- A hand hold at the front of a drone's spray module, for lifting or turning that end. It should be easy to see.
- It is fixed to the upright web of a cross rail, 3 mm thick, through two 12.5 mm holes 110 mm apart. Datum: the web's front face, at the height of the hole centres.
- The tank's front slopes away below: from 15 mm ahead and 34 mm down to 127 mm ahead and 142 mm down.
- A flat floor lies 29 mm above the datum. From 110 mm ahead, sensors hang up to 22 mm below that floor.
- A gloved hand must get round it.
- Load: 400 N upward, by one hand.
- Outdoors, with farm chemicals. 3,000 a year.

A bent rod does the whole job in one piece. I take 12 mm aluminium 6061, because its straight ends then carry an M12 thread directly, with a nut on each side of the web. The rod is bent soft, then solution-treated, quenched and aged to T6, and anodised red.

From the web the two ends run straight, then slope down and spread over the tank's front to a cross bar 100 mm ahead and 38 mm down. That keeps the loop under the floor and behind the sensors. A gloved hand needs about 50 mm behind a lifting bar and at least 115 mm along it. A bar lower along the tank's front, 87 mm ahead and 60 mm down, would leave it only about 25 mm, and sides that ran parallel from the holes only 98 mm. Here 50 mm stays free between bar and tank, and 39 mm below the sensors. The sides spread from the holes toward corners 170 mm apart at the bar, which the bends round off, so that the loop is 167 mm wide over all. The bar's straight part is 119 mm long, and 50 mm behind it the sides are still 117 mm apart inside. All four bends have one radius, 18 mm.

The weakest place is the thread's root at the outer nut, 94 mm behind the bar: 400 N x 94 mm / 2 = 19 N m on each end, or about 200 MPa on a 9.9 mm core. 6061-T6 yields at about 240 MPa, so that is still under the yield.

CAD program (build123d, mm):

```python
"""Grab loop. Ahead is -x; the web's front face lies at x = -175, and the hole centres at z = RAIL_Z."""

from build123d import *

RAIL_Z = 426
LOOP_D = 12
LOOP_Y = 55
LOOP_BEND = 18
LOOP_PATH = ((-160, LOOP_Y, RAIL_Z), (-200, LOOP_Y, RAIL_Z), (-275, 85, 388))  # the sides spread toward the bar, for a gloved hand
CUT = Mode.SUBTRACT
LOOP_CORNERS = [*((x, -y, z) for x, y, z in LOOP_PATH), *reversed(LOOP_PATH)]
corners = LOOP_CORNERS
radius = LOOP_BEND
d = LOOP_D
wall = 0

with BuildPart() as tube:
    with BuildLine() as path:
        FilletPolyline(*corners, radius=radius)
    with BuildSketch(Plane(corners[0], z_dir=Vector(corners[1]) - Vector(corners[0]))):
        Circle(d / 2)
        if wall:
            Circle(d / 2 - wall, mode=CUT)
    sweep(path=path.wire())

result = tube.part
```
